A rubber track is tightened by pushing its idler's fork forward. This screw does the pushing, turned by hand, and must then stay locked. Distances are in mm along its axis from the front face of a fixed bulkhead.
- Bulkhead: 20 thick, with a 17 mm hole.
- The fork carries an M20 × 2.5 thread, 50 long. It lies 65 to 115 ahead when the track is taut, and 15 to 65 ahead when fully slackened. Beyond it the sleeve's bore is 21.
- A bridge closes the sleeve, 115 ahead at full slack; the screw is to stop the fork there.
- Tools reach the axis only through a window from 22 to 84 behind the face, so the drive end may not travel.
- Thrust: 6 kN from tightening with 25 N·m, up to 14.4 kN when the brakes stop forward travel.
- Mud and damp; 200 a year.

Because the drive end may not travel, the screw turns in place and the fork's thread moves along it. A 30 mm collar in front of the bulkhead takes the thrust: 14.4 kN on about 430 mm² is 33 MPa. A 16.8 mm shank turns in the 17 mm hole.

The M20 part ends 115 mm ahead, so its tip meets the bridge at full slack. A 16.4 mm relief beside the collar is the smallest section under thrust, at 68 MPa.

Behind the bulkhead an M16 thread takes a 3 mm washer and a lock nut, which clamps the collar against the plate. The hexagon beyond it is 12 mm across flats, with its corners turned to 13.5 mm so that the nut passes over them. The washer sets the 8 mm nut 23 to 31 behind the face, so nut and hexagon both lie inside the window.

C45 is turned from both ends, the hexagon is milled, and zinc plating protects it from damp.

CAD program (CadQuery, mm):

```python
"""Tension screw. Turns in the bulkhead, so its hexagon stays in the window while the fork travels. The lock nut clamps its collar. 25 N m tension a track."""

import math

import cadquery as cq

AXLE_X = 704
IDLER_TRAVEL = 50  # back from the taut track
BULKHEAD_X, BULKHEAD_T = -380, 20
BRIDGE_X = 139
BRIDGE_T = 20
TENSION_D, TENSION_COLLAR, TENSION_SHANK = 20, (30, 10), 16.8  # in front of the bulkhead and in it
LOCK_D = 16
LOCK_END = 35
TENSION_HEX = (12, 13.5, 20)
FORK_NUT_X = BRIDGE_X + BRIDGE_T - AXLE_X
TENSION_L = BULKHEAD_X - IDLER_TRAVEL - FORK_NUT_X

TENSION_PROFILE = [
    (0, -TENSION_L),
    (TENSION_D / 2 - 2, -TENSION_L),
    (TENSION_D / 2, -TENSION_L + 2),
    (TENSION_D / 2, -TENSION_COLLAR[1] - 5),
    (8.2, -TENSION_COLLAR[1] - 5),
    (8.2, -TENSION_COLLAR[1]),
    (TENSION_COLLAR[0] / 2 - 0.5, -TENSION_COLLAR[1]),
    (TENSION_COLLAR[0] / 2, -TENSION_COLLAR[1] + 0.5),
    (TENSION_COLLAR[0] / 2, -0.5),
    (TENSION_COLLAR[0] / 2 - 0.5, 0),
    (TENSION_SHANK / 2, 0),
    (TENSION_SHANK / 2, BULKHEAD_T - 3),
    (6.5, BULKHEAD_T - 3),
    (6.5, BULKHEAD_T),
    (LOCK_D / 2, BULKHEAD_T),
    (LOCK_D / 2, LOCK_END - 1),
    (LOCK_D / 2 - 1, LOCK_END),
    (TENSION_HEX[1] / 2, LOCK_END),
    (TENSION_HEX[1] / 2, LOCK_END + TENSION_HEX[2] - 0.7),
    (TENSION_HEX[1] / 2 - 0.7, LOCK_END + TENSION_HEX[2]),
    (0, LOCK_END + TENSION_HEX[2]),
]

screw = cq.Workplane("XZ").polyline(TENSION_PROFILE).close().revolve(360, (0, 0, 0), (0, 1, 0))

hex_radius = TENSION_HEX[0] / 2 / math.cos(math.pi / 6)
hex_corners = [
    (hex_radius * math.cos(math.radians(a)), hex_radius * math.sin(math.radians(a)))
    for a in range(0, 360, 60)
]
hex_cut = (
    cq.Workplane("XY")
    .workplane(offset=LOCK_END + 1)
    .circle(LOCK_D / 2)
    .polyline(hex_corners)
    .close()
    .extrude(TENSION_HEX[2])
)

result = screw.cut(hex_cut)
```
